Design the floor plate of a carriage that runs along a router's wall and carries one end of its bridge. Take the middle of the guide carriages' top plane as datum, x across and y along. Four carriages sit at (±54, ±145), each with M8 holes 40 mm square and 10 mm deep. A fixed rack fills x = −22 to 2 and rises 7 mm above the plane. A 64 mm pinion turns at (30, 45), lowered in from above on a 100 × 145 mm drive plate with slots 70 × 116 mm apart.

Side plates 400 mm long stand 170 mm apart, and a web starts 45 mm up. M12 switches look down at (11, ±132), 25 mm buffers strike at x = 11 just below the plane, and a circuit board with 70 × 40 mm holes sits at (0, −90). The load is 5 kN down and 4.8 kN along y; 24 a year, in dust.

Everything on this carriage refers to one plate, so I mill it from S235: 170 × 400 × 25 mm. The carriage screws sink 9 mm, leaving 16 mm under their heads; M8 × 25 screws then reach 9 mm into the carriages.

A groove 28 mm wide and 9 mm deep runs the full length underneath. It clears the rack by 2 mm at each side and above. The 72 mm hole lets the pinion pass with 4 mm all round, and four M8 threads beside it hold the slotted drive plate.

The side plates are screwed into the long edges with three M8 screws each and located by two 6 mm dowels. These holes lie at mid-thickness and are made in a jig. M6 threads underneath take blocks that widen the ends for the buffers. The switches have through threads, and the board four M3 holes. Seats stay free of paint.

CAD program (build123d, mm):

```python
"""Pedestal base."""

from build123d import *

BEDDING = 3
RAIL_30 = dict(width=28, height=26, waist=20.5, pitch=80, screw=8, sink=12, top=45, gap=6, block=60, long=97.4, steel=70, holes=40, deep=10)
BED = 15
BED_SEAT = 12
BED_TOP, GUIDE_HEIGHT = BEDDING + BED, BEDDING + BED_SEAT + RAIL_30["top"]
Y_RAIL = 54
Y_BLOCK = 145
MODULE = 2
TEETH = 30
RACK = 24
PINION_R, RACK_LINE = MODULE * TEETH / 2, RACK - MODULE
Y_RACK_BACK = -22
Y_RACK_PAD = 25
Y_STOP_X = 11
SENSOR_D = 12
SENSOR_IN = 68
STRIKER = (34, 18, 16)
STRIKER_SCREW = 8
DRIVE_SCREWS = (70, 116)
PINION_HOLE = 72
PED_LENGTH = 400
PED_WIDTH = 190
PED_SIDE = 10
PED_BASE = 25
PED_INNER = PED_WIDTH - 2 * PED_SIDE
PED_LOW_SCREWS = [-185, 0, 185]
PED_LOW_DOWELS = [-70, 70]
Y_PINION = (Y_RACK_BACK + RACK_LINE + PINION_R, 45)
GROOVE_PLAY, PED_BOARD_Y, DOWEL = 2, -90, 6
PED_GROOVE = BED_TOP + Y_RACK_PAD + RACK + GROOVE_PLAY - GUIDE_HEIGHT
BOARD_HOLES = (70, 40)
COARSE = {3: 0.5, 4: 0.7, 5: 0.8, 6: 1, 8: 1.25, 10: 1.5, 16: 2}
TAP_DRILL = {3: 2.5, 4: 3.3, 5: 4.2, 6: 5, 8: 6.8, 10: 8.5, 16: 14}
CLEARANCE = {3: 3.4, 4: 4.5, 5: 5.5, 6: 6.6, 8: 9, 10: 11, 16: 17.5}
COUNTERBORE = {5: 10, 6: 11, 8: 15, 10: 18}
ABOVE, BELOW = (Align.CENTER, Align.CENTER, Align.MIN), (Align.CENTER, Align.CENTER, Align.MAX)
UP = (0, 0, 1)
DOWN = (0, 0, -1)
REAR = (0, 1, 0)


def facing(point, normal, across=None):
    """A place on a face: its z points out of the material."""
    return Plane(origin=point, z_dir=normal, x_dir=across).location


def spots(points, z, normal=UP):
    return [facing((x, y, z), normal) for x, y in points]


def grid(dx, dy, x=0, y=0):
    return [(x + i * dx / 2, y + j * dy / 2) for i in (-1, 1) for j in (-1, 1)]


def drill(places, diameter, depth):
    with Locations(*places):
        Cylinder(diameter / 2, depth, align=BELOW, mode=Mode.SUBTRACT)


def tap_blind(places, size, depth):
    drill(places, size, depth)
    drill(places, TAP_DRILL[size], depth + 3 * COARSE[size])


def counterbore(places, size, sink, depth):
    drill(places, CLEARANCE[size], depth)
    drill(places, COUNTERBORE[size], sink)


STRIKER_SCREWS = [(-STRIKER_SCREW, 0), (STRIKER_SCREW, 0)]


def striker_holes(strikers):
    return [striker * Pos(*screw) for striker in strikers for screw in STRIKER_SCREWS]


PED_BLOCKS = grid(2 * Y_RAIL, 2 * Y_BLOCK)
PED_BLOCK_SCREWS = [p for x, y in PED_BLOCKS for p in grid(RAIL_30["holes"], RAIL_30["holes"], x, y)]
PED_SENSORS = [(Y_STOP_X, s * (PED_LENGTH / 2 - SENSOR_IN)) for s in (-1, 1)]
PED_STRIKERS = [facing((Y_RACK_BACK + RACK + GROOVE_PLAY + STRIKER[1] / 2, s * (PED_LENGTH - STRIKER[0]) / 2, 0), DOWN, REAR) for s in (-1, 1)]
BLOCK_SINK = 9

with BuildPart() as base:
    Box(PED_INNER, PED_LENGTH, PED_BASE, align=ABOVE)
    with Locations((Y_RACK_BACK + RACK / 2, 0)):
        Box(RACK + 2 * GROOVE_PLAY, PED_LENGTH, PED_GROOVE, align=ABOVE, mode=Mode.SUBTRACT)
    drill(spots([Y_PINION], PED_BASE), PINION_HOLE, PED_BASE)
    drill(spots(grid(*DRIVE_SCREWS, *Y_PINION), PED_BASE), 8, PED_BASE)
    tap_blind(striker_holes(PED_STRIKERS), 6, 13)
    counterbore(spots(PED_BLOCK_SCREWS, PED_BASE), 8, BLOCK_SINK, PED_BASE)
    drill(spots(PED_SENSORS, PED_BASE), SENSOR_D, PED_BASE)
    tap_blind(spots(grid(*BOARD_HOLES, 0, PED_BOARD_Y), PED_BASE), 3, 7)
    for side in (-1, 1):
        tap_blind([facing((side * PED_INNER / 2, y, PED_BASE / 2), (side, 0, 0)) for y in PED_LOW_SCREWS], 8, 12)
        drill([facing((side * PED_INNER / 2, y, PED_BASE / 2), (side, 0, 0)) for y in PED_LOW_DOWELS], DOWEL, 11)

result = base.part
```
